On a small indoor toy helicopter, a silver fairing must fill the space between the round cabin and the hood above it; 300,000 are needed a year. With x aft and z up from the floor, and the mast at x = y = 0, the cabin is a barrel of 12 mm radius whose axis runs along x at z 27 and which tapers behind x 9.5, with a spine 10.4 mm wide on top from x 3.4 rearward and a 3 mm square screw post at x -11.9. The mast's tower, 3.2 mm thick there, rises through the barrel's roof. The hood's rim hangs at z 40.15 from x -8.8 to 3.7 and drops past the barrel's sides ahead of that, and its rear turret ends at z 41 in two round ends of 2.8 mm radius, centred at x 6.9, y ±6.4; two small screws hold the hood down, and nothing else loads the part.

The part only has to look right and stay put, so it gets no fastener: the hood traps it on the barrel. I mould it in ABS, which takes the silver paint. The skin is 1.1 mm thick and follows the barrel with 0.05 mm of gap as far as x 9.5; its last 4.7 mm stand out over the taper.

Two round plinths, 3.2 mm in radius at the foot, rise to z 41 and meet the turret's ends. They are hollow from below, which avoids thick lumps that would sink. Low stepped ridges run along the hood's rim and reach z 40.1, so nobody looks in under it.

The rear is open by 10.7 mm to straddle the spine, which also locates the part sideways. The opening starts at x 3.3, which leaves 0.1 mm, so the spine holds the part rearward too. From a start at x 2.2 the saddle could slide back 1.2 mm before it met the spine, and its plinths would then stand out of line with the turret. A notch 3.2 mm wide at the front clears the screw post. A window 8.4 mm wide under the hood lets the mast's tower through, takes out hidden plastic and leaves a 3.3 mm bridge ahead of it. Everything draws straight up or down, so the mould needs no slides. The sides of the ridges and of the rear opening are up to 3.4 mm high and would drag in the mould if they were upright, so they have 1 degree of draft. The ridges overlap by 0.3 mm, because the draft would otherwise open slits of up to 0.15 mm between them.

The part in build123d (millimetres):

```python
"""Cowl saddle."""

import functools
import math
from build123d import *

wall = 0.9
draft = 1.0
gap = 0.05  # between mouldings that lie on each other
free = 0.1  # between faces that slide on each other
axis_z = 27
barrel_r = 12
knuckle_y = 5.2
cowl_screws = [(-11.9, 43.7), (6.9, 46.3)]  # x, z of the head's seat
cowl_boss_w = 3
hood_hem = [(-22.25, 39.5), (-22.45, 30.2), (-26.3, 27), (-25.9, 26), (-22.7, 26), (-18.6, 29.9, 8), (-13.6, 36.3),
            (-10.9, 37.1), (-10.3, 39.2, 1.8), (-8.8, 40.15)]
hood_rim_z = hood_hem[-1][1]
turret_x = 6.9
turret_y = 6.4
turret_foot = 41
saddle_edge = [(9.5, 35.9), (9.1, 34.9)]  # outer and inner corner: y, z
saddle_plan = [(-13.5, 10), (11.4, 10), (12.9, 8.8), (14.2, 6.6)]
saddle_opening = (3.3, knuckle_y + 0.2)  # front end and half width at its foot; the spine stops the saddle 0.1 behind the front end
saddle_steps = [(-9.9, -7.6, 8.9), (-7.9, -5.3, 8.2), (-5.6, -2.6, 7.1), (-2.9, 4.4, 6.45)]  # x from, x to, y; they overlap, so that their draft opens no slit
saddle_window = (-7, 4.2)  # front end and half width; lets the mast's tower through and lightens the saddle under the hood
plinth_r, plinth_edge_r, plinth_room_w, saddle_wall = 3.2, 0.35, 4.4, 1.1


def lean(length, angle=draft):
    return length * math.tan(math.radians(angle))


def bearing(a, b):
    return math.degrees(math.atan2(b[1] - a[1], b[0] - a[0]))


UP = (0, 0, 1)
AFT = (1, 0, 0)
FAR = 30  # a cut that goes right through
BASE = (Align.CENTER, Align.CENTER, Align.MIN)


def level(z):
    return Plane.XY.offset(z)


def station(x):
    """The plane at x, drawn in y and z."""
    return Plane.YZ.offset(x)


def to_left(points):
    return [(-y, z) for y, z in points]


def both_sides(points):
    return [*points, *to_left([p for p in points if p[0]])[::-1]]


def polygon(plane, points, inset=0):
    """A closed outline; a third number rounds that corner."""
    corners = [p[:2] for p in points]
    clockwise = sum(a[0] * b[1] - b[0] * a[1] for a, b in zip(corners, corners[1:] + corners[:1])) < 0
    with BuildSketch(plane) as sketch:
        Polygon(*corners[::-1 if clockwise else 1], align=None)
        for u, v, radius in (p for p in points if len(p) == 3):
            fillet(sketch.vertices().sort_by_distance((u, v, 0))[0], radius)
        if inset:
            offset(amount=-inset, kind=Kind.INTERSECTION)
    return sketch.sketch


def rectangle(plane, u0, u1, v0, v1):
    return polygon(plane, [(u0, v0), (u1, v0), (u1, v1), (u0, v1)])


def circles(plane, centres, d):
    with BuildSketch(plane) as sketch:
        with Locations(*centres):
            Circle(d / 2)
    return sketch.sketch


def cones(plane, centres, d, length, way, taper=draft):
    """Drafted pins that stand on the plane with diameter d and narrow along way."""
    with BuildPart() as part:
        with Locations([Plane(plane.from_local_coords(centre), z_dir=way).location for centre in centres]):
            Cone(d / 2, d / 2 - lean(length, taper), length, align=BASE)
    return part.part


def slot(plane, a, b, width):
    with BuildSketch(plane) as sketch:
        with Locations(((a[0] + b[0]) / 2, (a[1] + b[1]) / 2)):
            SlotCenterToCenter(math.dist(a, b), width, rotation=bearing(a, b))
    return sketch.sketch


def saddle_bed(x):
    """The barrel under the saddle, and the bevel of the saddle's edges."""
    (y0, z0), (y1, z1) = saddle_edge
    with BuildSketch(station(x)) as sketch:
        with Locations((0, axis_z)):
            Circle(barrel_r + gap)
        add(polygon(Plane.XY, both_sides([(FAR, 0), (FAR, z0), (y0, z0), (2 * y1 - y0, 2 * z1 - z0)])))
    return sketch.sketch


def plinth_rooms():
    with BuildPart() as part:
        extrude(slot(level(axis_z), (turret_x, -turret_y), (turret_x, turret_y), plinth_room_w), turret_foot - saddle_wall - axis_z, taper=draft)
    return part.part


@functools.cache
def make_saddle():
    plan = [*saddle_plan, *[(x, -y) for x, y in saddle_plan][::-1]]
    foot = saddle_edge[0][1]
    with BuildPart() as part:
        extrude(circles(station(-FAR), [(0, axis_z)], 2 * (barrel_r + gap + saddle_wall)), 2 * FAR, dir=AFT)
        add(cones(level(foot), [(turret_x, -turret_y), (turret_x, turret_y)], 2 * plinth_r, turret_foot - foot, UP))
        fillet(part.edges().group_by(Axis.Z)[-1], plinth_edge_r)
        for x0, x1, y in saddle_steps:
            for way in (-1, 1):
                extrude(rectangle(level(foot), x0, x1, way * y, way * (y - 2 * wall)), hood_rim_z - gap - foot, taper=draft)
        extrude(saddle_bed(-FAR), 2 * FAR, dir=AFT, mode=Mode.SUBTRACT)
        add(plinth_rooms(), mode=Mode.SUBTRACT)
        extrude(polygon(level(0), plan), 2 * FAR, dir=UP, mode=Mode.INTERSECT)
        opening = rectangle(level(foot), saddle_opening[0], FAR, -saddle_opening[1], saddle_opening[1])
        extrude(opening, turret_foot + 1 - foot, taper=draft, mode=Mode.SUBTRACT)
        extrude(rectangle(level(0), saddle_window[0], turret_x, -saddle_window[1], saddle_window[1]), 2 * FAR, dir=UP, mode=Mode.SUBTRACT)
        half = cowl_boss_w / 2 + free
        extrude(rectangle(level(0), -FAR, cowl_screws[0][0] + half, -half, half), 2 * FAR, dir=UP, mode=Mode.SUBTRACT)
    return part.part


result = make_saddle()
```
